An underwater thruster drives its propeller by magnets, through a closed can. This part sits on the dry motor's shaft and carries the outer ring magnet round the can.

Datum: the shaft's shoulder; distances toward the propeller.

- Shaft: 6 mm in diameter for 6 mm, with a 2 mm key 5.5 mm long, then an M5 thread and a thin nut up to 10 mm.
- Magnet: eight-pole ring, 38 mm outside, 32 mm inside, from 18.5 to 32.5 mm.
- Can: 31 mm in diameter, its closed end at 11 mm, its flange at 35.5 mm.
- Housing bore: 44.5 mm; the motor's mount ends 1.5 mm behind the shoulder.
- Torque: 0.177 N m in use; the magnets slip at 0.45 N m.
- Speed: 6,900 rpm, both ways.
- Dry, but damp air may condense.
- 240 a year.

The magnet's field must close from pole to pole behind the ring, so the part has to be magnetic. Free-cutting steel does that and turns quickly, which counts at 240 a year. Zinc plating guards it against condensation.

It is a cup, 42 mm outside and 32.5 mm long. That leaves 1.25 mm to the housing all round and about 2 mm of steel behind the magnet. The ring is glued into a 38.1 mm seat, 14 mm deep, and a 37 mm bore below it forms the stop that sets its position.

The floor is 2.5 mm thick, with a 16 mm hub on the motor's side. Together they give 6.5 mm on the shaft, and the nut clamps against the floor inside the cup.

A broached keyway carries the torque. At the slip torque the key sees about 130 N on 5 mm², or 26 MPa.

The part in build123d (millimetres):

```python
"""Drive rotor. The dry half of the magnetic coupling. z runs toward the propeller, and the shaft's shoulder is at z = 90.5."""

from build123d import *

ROTOR_Z, ROTOR_FLOOR, MAGNET_Z, MAGNET_END = 90.5, 97, 109, 123
STANDING = (Align.CENTER, Align.CENTER, Align.MIN)


def half_section(*points):
    """The sketch of a turned piece from (diameter, z) corners."""
    with BuildSketch(Plane.XZ, mode=Mode.PRIVATE) as section:
        with BuildLine():
            Polyline([(d / 2, z) for d, z in points], close=True)
        make_face()
    return section.sketch


with BuildPart() as rotor:
    revolve(half_section((6, ROTOR_Z), (16, ROTOR_Z), (16, ROTOR_FLOOR - 2.5), (41, ROTOR_FLOOR - 2.5), (42, ROTOR_FLOOR - 2), (42, MAGNET_END), (38.7, MAGNET_END), (38.1, MAGNET_END - 0.3),
                         (38.1, MAGNET_Z), (37, MAGNET_Z), (37, ROTOR_FLOOR), (6, ROTOR_FLOOR)), Axis.Z)
    with Locations((2, 0, ROTOR_Z)):  # keyway, DIN 6885
        Box(4, 2, 10, align=STANDING, mode=Mode.SUBTRACT)

result = rotor.part
```
